Design the back of a shallow drawer for brushes and drawing boards, which slides in a 230 mm wide opening with 33 mm of height. When the case is carried, this end hangs lowest and bears the contents, up to about 8 N. The drawer's sides are 6 mm thick and 32 mm high, stand 228.6 mm apart over their outer faces and run 4 mm into the back; two 4 mm dividers, 18 mm high and centred 37 mm either side of the middle, also run in 4 mm, and a 3 mm floor enters 2.8 mm with its underside 4 mm above the lower edge; 40,000 a year.

The back has to tie five pieces together and stop what slides against it. I make it from beech strip, 228.6 x 32 x 8 mm. The 8 mm thickness leaves 4 mm of solid wood behind the 4 mm joints.

The sides sit in rebates at the ends. Two housings 4.2 mm wide take the dividers. They run the full height although the dividers are only 18 mm high, because a cut straight across needs no stop.

The floor's groove is 3.2 mm wide, 3 mm deep and 4 mm up, so a 4 mm lip carries the floor's edge. It runs from end to end, which lets it be moulded in the strip before crosscutting; the drawer's sides cover its ends.

At 228.6 mm the back leaves 0.7 mm a side in the opening, and 1 mm above.

The part in OpenSCAD (millimetres):

```openscad
/* Drawer back. */

$fn = 96;

SIDES = [-1, 1];
WIDTH = 250;
LENGTH = 340;
HEIGHT = 110;
WALL = 10; // the case's wall
LIP = 4; // the lip below the floor's groove
PLY = 3; // plywood, depth and play of its grooves
GROOVE = 3;
FIT = 0.2;
INSIDE = WIDTH - 2 * WALL;
FRONT_T = 8;
DRAWER_H = 32;
DRAWER_T = 6;
DRAWER_PLAY = 0.7;
HOUSING = 4;
DIVIDER_T = 4;
DIVIDER_X = 37;
DRAWER_W = INSIDE - 2 * DRAWER_PLAY;
eps = 0.01;

// Cut across the grain in a board's inner face.
module housing(x, width) {
    translate([x - width / 2, -HEIGHT, FRONT_T - HOUSING])
        cube([width, 2 * HEIGHT, HOUSING + eps]);
}

// A cut along the grain in a board's inner face.
module groove(y, width) {
    translate([-LENGTH, y, FRONT_T - GROOVE])
        cube([2 * LENGTH, width, GROOVE + eps]);
}

// boards lie flat: grain along x, outer face on z = 0
module back() {
    difference() {
        translate([-DRAWER_W / 2, 0, 0])
            cube([DRAWER_W, DRAWER_H, FRONT_T]);
        for (s = SIDES) {
            // centred on the board's end, so half of the width is in the wood
            housing(s * DRAWER_W / 2, 2 * DRAWER_T);
            housing(s * DIVIDER_X, DIVIDER_T + FIT);
        }
        groove(LIP, PLY + FIT);
    }
}

back();
```
